Two M8 bolts fix a tool mount to the side of a square aluminium tube, 32 × 32 mm with 4 mm walls. Each bolt enters through the wall next to the mount, which has a 9 mm hole, and crosses the tube. Its nut, 13 mm across flats, goes on at the far side. Tightened to 12 kN, the nut would fold the tube's walls together. I want a part at each bolt that takes the nut's force straight to the near wall and leaves the far wall unloaded. The far wall has a 15.5 mm hole there. The tube is already welded into the robot's forearm, so the part must go in from the far side. It works outdoors. Quantity: 50 a year.

The nut's force should reach the near wall without touching the far one. A plain sleeve round the bolt does this: it passes through the far wall's hole and stands on the inside of the near wall.

From there to the tube's far face is 32 − 4 = 28 mm. I make the sleeve 28.5 mm long, so the nut stands 0.5 mm clear of the tube.

The outside diameter is 15 mm, which slides through the 15.5 mm hole and supports the nut across its flats. The 8.4 mm bore clears the M8 bolt while keeping the sleeve centred. The section is π/4 × (15² − 8.4²) = 121 mm², so 12 kN gives 99 MPa. 6061-T6 yields at about 240 MPa, which only the pressure right under the nut comes near.

It is turned from bar, since both ends must be square and the length is what makes it work.

CAD program (CadQuery, mm):

```python
"""Crush sleeve."""

import cadquery as cq

LEG = 32
LEG_WALL = 4
CRUSH_D, CRUSH_BORE, CRUSH_L = 15, 8.4, LEG - LEG_WALL + 0.5

result = (
    cq.Workplane("XY")
    .circle(CRUSH_D / 2)
    .circle(CRUSH_BORE / 2)
    .extrude(CRUSH_L)
)
```
